- An armour shell over the left thigh of a toy boxer, seen from the front and above.
- Datum: the knee axis, on the shell's own middle plane. Sizes run along the thigh, above it, and sideways.
- Two round pegs of 2.47 mm diameter and 2.8 mm length stand up from the thigh, 5.4 mm inboard. Their roots are 15.8 mm along and 6.4 mm up, and 21.2 mm along and 7.4 mm up.
- A loop 5.2 mm wide stands on the middle plane and ends 13.4 mm along; it must stay visible.
- The knee guard, a separate shell on the same middle plane, covers the knee and ends 10 mm along.
- The hip boss, 13 mm in diameter, is centred 34.1 mm along and 8.6 mm up. It starts 3.8 mm inboard and runs on inboard to the pelvis.
- Sees only knocks and handling; a child pushes it on.
- 60,000 a year.

Nothing loads this piece except fingers, so it is a thin ABS shell with a wall of about 1.6 mm, moulded in its final colour.

It is crowned along its length and about 25 mm wide. At the middle its top lies 12 mm above the datum, and the shell itself is 6.2 mm high. Two studs hang from the crown to the pegs. Their hexagonal sockets are 2.4 mm across the flats, so the 2.47 mm pegs hold by friction and the flats give before the stud splits.

The neighbours set the outline. The knee end starts about 10.3 mm along, 0.3 mm clear of the knee guard. A notch there, 6 mm wide at the datum's level and opened upward by its draft, leaves about 0.55 mm round the loop. At the hip end the outboard side runs on to 35.2 mm, but the inboard side stops at 24.5 mm, about 3 mm short of the hip boss. Studs, sockets and shell all open downward, so a straight-pull mould makes it.

CAD program (build123d, mm):

```python
"""Left thigh cover."""

import math
from functools import cache
from build123d import *

DRAFT = 1
WALL = 1.6
LAND = 2.9  # longest straight wall without draft
LEAD = 0.3  # lead-in chamfer
PEG, PEG_BOSS = 2.4, 5  # the pegs that join the mouldings
TOP = Plane.XY
Z = Vector(0, 0, 1)
SLOPE = math.tan(math.radians(DRAFT))


def polar(centre, radius, angle):
    return centre[0] + radius * math.cos(math.radians(angle)), centre[1] + radius * math.sin(math.radians(angle))


def outline(*corners):
    """A closed sketch through corners (u, v); a third number rounds that corner."""
    sketch = Face(Wire.make_polygon([c[:2] for c in corners]))
    for u, v, radius in (c for c in corners if len(c) > 2):
        sketch = sketch.fillet_2d(radius, [sketch.vertices().sort_by_distance((u, v, 0))[0]])
    return sketch


def tapered(sketch, start, end, draft=DRAFT, edge=0, blend=0):
    """An extrusion that narrows from start to end, where its rim is chamfered by edge or rounded by blend."""
    solid = Solid.extrude(Pos(0, 0, start) * sketch, (0, 0, end - start))
    walls = [f for f in solid.faces() if abs(f.normal_at().Z) < 0.5]
    solid = solid.draft(walls, Plane((0, 0, start), z_dir=(0, 0, end - start)), draft)
    rim = solid.faces().sort_by(Axis.Z)[-1 if end > start else 0].edges()
    return solid.chamfer(edge, None, rim) if edge else solid.fillet(blend, rim) if blend else solid


def pad(plane, sketch, low, high, edge=0, blend=0):
    """A drafted extrusion from low to high, widest where it is nearest to the parting plane."""
    waist = min(max(low, 0), high)
    halves = [tapered(sketch, waist, end, edge=edge, blend=blend) for end in (low, high) if end != waist]
    return plane.location * (halves[0].fuse(halves[1]) if halves[1:] else halves[0])


def post(plane, sketch, tip, root):
    """A boss or rib that is left standing in a hollow: it widens from its tip toward its root."""
    return plane.location * tapered(sketch, tip, root, -DRAFT)


def disc(at, d):
    return Face(Wire.make_circle(d / 2, Plane(at)))


def socket(at, way, d=PEG, depth=LAND + 0.1):
    """The hole that takes a peg: a hexagon, whose flats give to it without splitting the boss. Deeper than its land it is drafted."""
    cored = [(LAND, d)] * (depth > LAND + 0.4)
    profile = (-0.05, d + LEAD), (0.7 * LEAD, d), *cored, (depth, d - 3 * SLOPE * (depth - LAND) * len(cored))
    hexagons = [Wire.make_polygon([(*polar((0, 0), flats / math.sqrt(3), 60 * k), t) for k in range(6)]) for t, flats in profile]
    return Plane(at, z_dir=way).location * Solid.make_loft(hexagons, ruled=True)


def skin(rows, ruled=False):
    """A loft through sections. A section is a closed chain of runs: two points give a line, more a spline."""
    sections = []
    for runs in rows:
        edges = [Edge.make_spline([Vector(p) for p in run], parameters=list(range(len(run)))) if len(run) > 2 else Edge.make_line(*run) for run in runs]
        gaps = [Edge.make_line(a[-1], b[0]) for a, b in zip(runs, [*runs[1:], runs[0]]) if a[-1] != b[0]]
        sections.append(Wire(edges + gaps))
    return Solid.make_loft(sections, ruled)


def block(x0, x1, y0, y1, z0, z1):
    return Solid.make_box(x1 - x0, y1 - y0, z1 - z0, Plane((x0, y0, z0)))


def cut(*tools):
    add(list(tools), mode=Mode.SUBTRACT)


def trim(tool):
    add(tool, mode=Mode.INTERSECT)


THIGH_X = 22.6
COVER_X = 28
COVER_PEGS = ((15.8, 6.4), (21.2, 7.4))


def arch(along, top, half, drop, crown):
    """A section of a leg cover: a crowned top, two sloping flanks, and the wall under them."""
    outer = [(-crown, along, top - 0.5), (0, along, top), (crown, along, top - 0.5)]
    inner = [(x * 0.93, y, z - WALL) for x, y, z in outer[::-1]]
    flank = lambda s: [(s * half, along, top - drop), (s * (half + 0.1), along, top - drop - 2), (s * (half - 1.3), along, top - drop - 2), (s * (half - 1.4), along, top - drop - 0.7)]
    right, left = flank(1), flank(-1)[::-1]
    return [outer, right[:2], right[2:], inner, left[:2], left[2:]]


@cache
def make_thigh_cover_left():
    inboard = THIGH_X - COVER_X
    rows = [(9, 8.7, 11.6, 3.2, 6.5), (15, 11.1, 12, 3.8, 6.8), (22, 12, 12.2, 4.2, 7), (29, 11.2, 12, 4, 7), (36, 8.4, 11.4, 3, 6.8)]  # along, top, half width, drop, crown
    with BuildPart() as cover:
        shell = add(skin([arch(*row) for row in rows])).solid()
        trim(pad(TOP, outline((-14, 13.5), (-9.5, 10.2), (-3, 10.2), (-3, 13.8), (3, 13.8), (3, 10.2), (9.5, 10.2), (14, 13.5), (14, 31), (9.5, 35.2, 3), (-2.9, 35.2, 1.5), (-2.9, 24.5, 3.5), (-14, 24.5)), 0, 14))
        for along, above in COVER_PEGS:
            stud = post(TOP, disc((inboard, along), PEG_BOSS - 0.3), above, 14)
            add([stud & block(-20, 20, 0, 40, 0, above + 3.2), stud & Pos(0, 0, -WALL / 2) * shell])
        cut(*[socket((inboard, along, above), Z) for along, above in COVER_PEGS])
    return cover.part


result = make_thigh_cover_left()
```
